- Front cross member of a lift carriage: it passes the load of a telescopic fork to the plate that runs on the mast.
- Datum: the member's lower face and the carriage's centre line.
- In front: a 12 mm steel back plate, stiffened at x = ±54 by two 8 mm ribs, which run over the member's top and 70 mm down its rear face, and are welded to it.
- Behind: two fork bearers, 60 mm square, axes at x = ±200 and 40 mm up, cut to meet the member.
- Round the member, at x = ±167: two 6 mm steel saddle plates, each welded to the member and to the inner side of its bearer.
- On top: two guard posts, 30 mm square, at x = ±265, each with an M6 thread in its lower end.
- Below: a rubber buffer, 75 mm in diameter, on the centre line.
- Worst load: a 100 kg tote held 770 mm to one side puts 2.4 kN on one bearer, 330 mm behind the member's axis.
- Two million cycles. 40 a year.

The load twists this member more than it bends it: 2.4 kN x 330 mm is about 0.8 kN m, carried from the bearer at x = 200 to the plate's stiffening at x = 54. That calls for a closed section. In a 60 x 140 x 5 tube the shear is 0.8 kN m / (2 x 55 x 135 x 5 mm³), about 11 MPa. An open channel of the same wall would see hundreds. Low stress matters here, because the bearers and the back plate join by welding and the load repeats two million times.

The 11 MPa is the twist alone. Each bearer's end also pulls and pushes on the rear wall, which is 300 mm from the load, with 2.4 kN x 300 mm / 54 mm, about 13 kN. A bare 5 mm wall would bend too hard under that to last, so the saddle plates take the bearer's moment round the whole section. The tube mustn't be used without them.

The tube is S355 hollow section, sawn to 590 mm, so each end stands 15 mm beyond its guard post. The posts' screws go up from inside: a 6.6 mm hole in the top wall for the M6, and below it a 14 mm hole that lets the screw and its driver through. Both are drilled after welding, so heat doesn't shift them.

CAD program (CadQuery, mm):

```python
"""Front tube. The origin is at the tube's centre, 70 above its lower face."""

import cadquery as cq

CLEARANCE = {3: 3.4, 4: 4.5, 5: 5.5, 6: 6.6, 8: 9, 10: 11, 12: 13.5, 16: 17.5}
FRAME_W = 590
FRAME_LOW = 390
FRAME_TOP = 530
FRAME_TUBE = 60
FRAME_WALL = 5
GUARD_X = 265
GUARD_BOLT_M = 6


def hollow_section(w, h, wall, length):
    """Cold-formed to EN 10219."""
    outer = cq.Workplane("XY").box(length, w, h).edges("|X").fillet(2 * wall)
    inner = cq.Workplane("XY").box(length, w - 2 * wall, h - 2 * wall).edges("|X").fillet(wall)
    return outer.cut(inner)


def cross_tube():
    h = FRAME_TOP - FRAME_LOW
    spots = [(-GUARD_X, 0), (GUARD_X, 0)]
    return (
        hollow_section(FRAME_TUBE, h, FRAME_WALL, FRAME_W)
        .copyWorkplane(cq.Workplane("XY", origin=(0, 0, h / 2)))
        .pushPoints(spots)
        .circle(CLEARANCE[GUARD_BOLT_M] / 2)
        .cutBlind(-FRAME_WALL)
        .copyWorkplane(cq.Workplane("XY", origin=(0, 0, -h / 2)))
        .pushPoints(spots)
        .circle(14 / 2)
        .cutBlind(FRAME_WALL)  # for the guard's screws and their driver
    )


result = cross_tube()
```
